The fork hangs under a tilting table and holds the upper pins of a leg's Hooke joint. Measure down from the table's underside, at the leg's centre; x is radial and y tangential.

The pin axis runs along y at 23 mm. Between your ears sits a cross with its bush flanges and shims, 28.2 mm wide in all, needing 0.04 mm end play. Two 8 mm pins enter from outside. Their 22 mm flanges seat 42 mm apart, with four M3 holes on a 14 mm circle.

The table has M4 threads at x ±8, y ±25, and two 4 mm dowels 35 mm apart on y that reach 5 mm into your part. Payload screws, 4 mm thick, may poke through at x ±16, y ±24.

The leg's own fork has ears from x 9 to 19 on both sides, reaching 10 mm above the pin axis, and pin flanges outside them that reach x 22 and 11 mm up. Table and leg can tilt 30 degrees about y and 25 degrees about x. Under the cross, the base of the leg's fork is 20 mm wide along y and comes up to 17 mm below the pin axis; a pad in its middle, 12 mm wide along y, comes up to 14 mm below it. Loads: 460 N up, 175 N down, 133 N along y. 360 a year.

The fork must fit between the payload screws and still let the lower fork swing. I mill it from a C45 block and ream both ears in line; steel also holds the small M3 threads when pins are taken out for service. It is blackened.

The flange is 26 × 60 × 6 mm, which passes the payload screws with 1 mm to spare. Two ears, 20 mm wide with round ends, leave a gap of 28.24 mm and are nearly 7 mm thick. Their tips are flared to lead the cross in.

The lower fork's outer corner would strike a full-width flange at about 25 degrees. Between the ears I therefore cut the flange back to a bridge 14 mm wide, and the corner rises past it. At 25 degrees about x the tips of my ears come down to 15.7 mm below the pin axis over the lower fork's base, and clear it by 1.3 mm.

Each ear has an 8 mm bore and four M3 threads. The dowel bores are 6 mm deep, under the ears. With 133 N on one ear, 17 mm from the flange, the stress is 2.3 N m/158 mm³, about 14 MPa.

CAD program (build123d, mm):

```python
"""Upper fork. Drawn ears up; its seat is z = 0."""

import math
from build123d import *

LEAD_IN = 0.5  # chamfer on bores, spigots and shaft ends
END_PLAY = 0.04  # along each hinge of the cross, once its shims are picked
CLEAR = {2.5: 2.7, 3: 3.4, 4: 4.5, 5: 5.5}
DOWEL_D = 4
DOWEL_HOLE = 6
FORK_LEAD = 1  # lead-in at the tips of each fork
BUSH_ID = 8
BUSH_WALL = 1
SHIM_T = 0.1
PIN_CIRCLE = 14
CROSS_Z = 360
TOP_Z = 383
FORK_R = 10
CROSS_L = 26
UPPER_GAP = CROSS_L + 2 * (SHIM_T + BUSH_WALL) + END_PLAY
UPPER_SPAN, UPPER_DOWELS = 42, 35
UPPER_HOLES = (16, 50)
UPPER_W, UPPER_L, UPPER_T, UPPER_R = 26, 60, 6, 4  # it lies between the payload's holes
UPPER_BRIDGE, UPPER_BRIDGE_R = 14, 5  # the flange is cut back to this, to clear the lower fork
HIGH = (Align.CENTER, Align.CENTER, Align.MAX)


def grid(x, y=None):
    """The corners of a rectangle about the origin."""
    return [(i * x / 2, j * (y or x) / 2) for i, j in ((1, 1), (-1, 1), (-1, -1), (1, -1))]


def polar(radius, angle):
    return (radius * math.cos(math.radians(angle)), radius * math.sin(math.radians(angle)))


def four_on(circle, start=0):
    return [polar(circle / 2, start + 90 * k) for k in range(4)]


def pair(x, y):
    return [(x, y), (x, -y)]


def both_sides(span, z, along):
    """Two faces that look away from each other along "x" or "y"."""
    if along == "y":
        return [Location((0, s * span / 2, z), (-90 * s, 0, 0)) for s in (1, -1)]
    return [Location((s * span / 2, 0, z), (0, 90 * s, 0)) for s in (1, -1)]


def from_below(points, z):
    return [Location((x, y, z), (0, 180, 0)) for x, y in points]


def seat(d, depth):
    """A bore with its lead-in, below z = 0."""
    with BuildPart() as bore:
        Cylinder(d / 2, depth, align=HIGH)
        Cone(d / 2, d / 2 + LEAD_IN, LEAD_IN, align=HIGH)
    return bore.part


def pin_seat(depth, d=BUSH_ID, circle=PIN_CIRCLE):
    """The bore for a pin and the four M3 threads round it, through an ear."""
    with BuildPart() as holes:
        add(seat(d, depth))
        with Locations(four_on(circle)):
            Cylinder(3 / 2, depth, align=HIGH)
    return holes.part


def tongue_outline(height):
    """A straight ear with a round end; its centre stands height above y = 0."""
    with BuildSketch() as ear:
        Rectangle(2 * FORK_R, height, align=(Align.CENTER, Align.MIN))
        with Locations((0, height)):
            Circle(FORK_R)
    return ear.sketch


def gap_outline(gap, floor, tip):
    """The gap of a fork, flared at its tips."""
    with BuildSketch() as slot:
        half = [(gap / 2, floor), (gap / 2, tip - FORK_LEAD), (gap / 2 + 2 * FORK_LEAD, tip + FORK_LEAD)]
        Polygon(*half, *[(-x, y) for x, y in reversed(half)], align=None)
    return slot.sketch


pivot = TOP_Z - CROSS_Z
with BuildPart() as fork:
    extrude(Plane.XZ * tongue_outline(pivot), amount=UPPER_SPAN / 2, both=True)
    extrude(Plane.YZ * gap_outline(UPPER_GAP, 0, pivot + FORK_R), amount=2 * FORK_R, both=True, mode=Mode.SUBTRACT)
    with BuildSketch():
        RectangleRounded(UPPER_W, UPPER_L, UPPER_R)
        with Locations([(s * (UPPER_BRIDGE + UPPER_W) / 2, 0) for s in (1, -1)]):
            RectangleRounded(UPPER_W, UPPER_GAP, UPPER_BRIDGE_R, mode=Mode.SUBTRACT)
        with Locations(grid(*UPPER_HOLES)):
            Circle(CLEAR[4] / 2, mode=Mode.SUBTRACT)
    extrude(amount=UPPER_T)
    with Locations(both_sides(UPPER_SPAN, pivot, "y")):
        add(pin_seat(UPPER_SPAN / 2), mode=Mode.SUBTRACT)
    with Locations(from_below(pair(0, UPPER_DOWELS / 2), 0)):
        add(seat(DOWEL_D, DOWEL_HOLE), mode=Mode.SUBTRACT)

result = fork.part
```
